A drone controller has a key on its right top shoulder, pressed by the index finger. Take the pivot axis, which runs front to back, as zero: x outward, y up, and z forward from the centre of the switch's plunger, all in mm.

The pivot's two bosses have 3.25 mm bores and face each other at z 1.3 and -5.1. The switch's 3.5 mm plunger points up with its tip at x 15.5, y -2.35. It moves 0.25, needs 1.3 N and springs back by itself. The case's opening runs from x 4 to 38 and z -7.2 to 3.4. The case's top edge lies at y 6 as far as x 15.5 and falls to y 1 at x 37.5; the key must stand proud of it. Beyond the opening the case's underside is at y -1.3. A 7.4 mm screw pillar stands below at x 35, y -7.5. The key must not rattle out, nor crush the switch under a hard push. 60,000 a year.

With the pivot at the inner end, the whole cap moves down when pressed anywhere. It needs 1.3 x 15.5 / 37.5 = 0.5 N at the outer end but about 4.5 N at the inner one, a fair price for a single switch.

The key is one ABS injection moulding: a hollow cap 33 mm long and 10 deep with 1.3 mm walls, standing 2 to 4 mm above the case. An arm 6 mm wide fits between the bosses and carries a straight 3.0 mm peg each side. The mould parts along the middle of the pegs, so they need no draft. A finger 1.6 mm thick hangs from the roof and rests on the plunger.

At the outer end a toe reaches 1.6 mm past the cap. It sits 0.2 mm under the case, which stops the key from lifting. When the switch is fully down the toe has moved 0.6 mm and is 0.2 to 0.3 mm above the pillar, which shares a harder push near that end once the key has bent that far. A push over the switch does not bend the outer end down, so the switch bears all of it: before the mould is cut, check the hardest push expected there against the load that the switch's maker allows at full travel.

CAD program (build123d, mm):

```python
"""Right shoulder key.

The solid's x runs outward, y to the rear and z up; the brief's zero lies at x 30.5, y 16.1, z 107.5.
The constants keep the brief's axes (y up, z forward), with that zero at x 30.5, y 107.5, z -16.1.
"""

from functools import cache
from math import radians, tan
from build123d import *

RIB_DRAFT = 0.6
SHOULDER_X, SHOULDER_Z = (35, 68), (-23, -13)  # the cap's two ends; its rear and front
SHOULDER_TOP = [(68, 110.8), (58, 114.6), (48, 117.3), (35, 117.3)]
SHOULDER_PIVOT, PEG_D, ARM_Z = (30.5, 107.5), 3, (-21, -15)  # inboard of the cap, on an arm
SHOULDER_SWITCH, SIDE_PLUNGER = (46, 101.3), (3.85, 4)  # between the switch's pins; its plunger's reach and height
TOE_X = 69.6
TOE_Y = (104.4, 106)
PAD_PCB_T = 1.6
KEY_PCB_Z = -10.5


def post(d, z0, z1, draft=RIB_DRAFT):
    """A round post of diameter d at z0 that narrows toward z1."""
    with BuildPart() as part:
        with BuildSketch(Plane.XY.offset(z0)):
            Circle(d / 2)
        if draft:
            with BuildSketch(Plane.XY.offset(z1)):
                Circle(d / 2 - abs(z1 - z0) * tan(radians(draft)))
            loft(ruled=True)
        else:
            extrude(amount=z1 - z0)
    return part.part


def block(x0, x1, y0, y1, z0, z1, draft=0, r=0):
    """A block of that plan at z0 that narrows toward z1; r rounds its upright corners."""
    with BuildPart() as part:
        for z, less in ((z0, 0), (z1, abs(z1 - z0) * tan(radians(draft))))[: 2 if draft else 1]:
            with BuildSketch(Plane.XY.offset(z)):
                with Locations(((x0 + x1) / 2, (y0 + y1) / 2)):
                    w, h = abs(x1 - x0) - 2 * less, abs(y1 - y0) - 2 * less
                    RectangleRounded(w, h, r) if r else Rectangle(w, h)
        loft(ruled=True) if draft else extrude(amount=z1 - z0)
    return part.part


FORWARD = Rot(90, 0, 0)
SHOULDER_PUSH = SHOULDER_SWITCH[1] + SIDE_PLUNGER[0]  # the tip of the side switch's plunger


@cache
def shoulder_cap(inset=0):
    """Along z here, which points up the controller; y runs toward its back."""
    (x0, x1), base = SHOULDER_X, SHOULDER_PIVOT[1]
    with BuildPart() as cap:
        add(block(x0 + inset, x1 - inset, -SHOULDER_Z[1] + inset, -SHOULDER_Z[0] - inset, base, 120, 2, 2 - inset))
        with BuildSketch(Plane.XZ):
            with BuildLine():
                line = [(x, y - inset * 1.05) for x, y in SHOULDER_TOP]
                ThreePointArc(*line[:3])
                Polyline(line[2], (x0 - 1, line[3][1]), (x0 - 1, 122), (x1, 122), line[0])
            make_face()
        extrude(amount=30, both=True, mode=Mode.SUBTRACT)
        if not inset:
            fillet([e for e in cap.edges() if e.bounding_box().min.Z > base + 1 and abs(e.center().X - SHOULDER_TOP[2][0]) > 0.5], 0.9)
    return cap.part


TOE_SPAN = (-SHOULDER_Z[1] + 2.2, -SHOULDER_Z[0] - 2.2)  # between the cap's round corners


def over_toe():
    return block(SHOULDER_X[1], TOE_X + 2, TOE_SPAN[0] - 0.5, TOE_SPAN[1] + 0.5, TOE_Y[1], SHOULDER_PIVOT[1] + 1)


side = 1

px, base = SHOULDER_PIVOT
with BuildPart() as key:
    add(shoulder_cap())
    add(shoulder_cap(1.3), mode=Mode.SUBTRACT)
    add([block(px - 1, SHOULDER_X[0] + 1, -ARM_Z[1], -ARM_Z[0], base, base + 2.2), Pos(px, 0, base) * FORWARD * post(PEG_D, ARM_Z[0] - 3, ARM_Z[1] + 3, 0)])
    mid = PAD_PCB_T + SIDE_PLUNGER[1] - KEY_PCB_Z
    add(block(SHOULDER_SWITCH[0] - 0.8, SHOULDER_SWITCH[0] + 0.8, 0.7 - SHOULDER_Z[1], mid + 2.5, SHOULDER_TOP[2][1] - 1, SHOULDER_PUSH, RIB_DRAFT))
    add(block(SHOULDER_X[1] - 1.3, TOE_X, *TOE_SPAN, base, TOE_Y[0], RIB_DRAFT) - over_toe())
    if side < 0:
        mirror(about=Plane.YZ, mode=Mode.REPLACE)

result = key.part
```
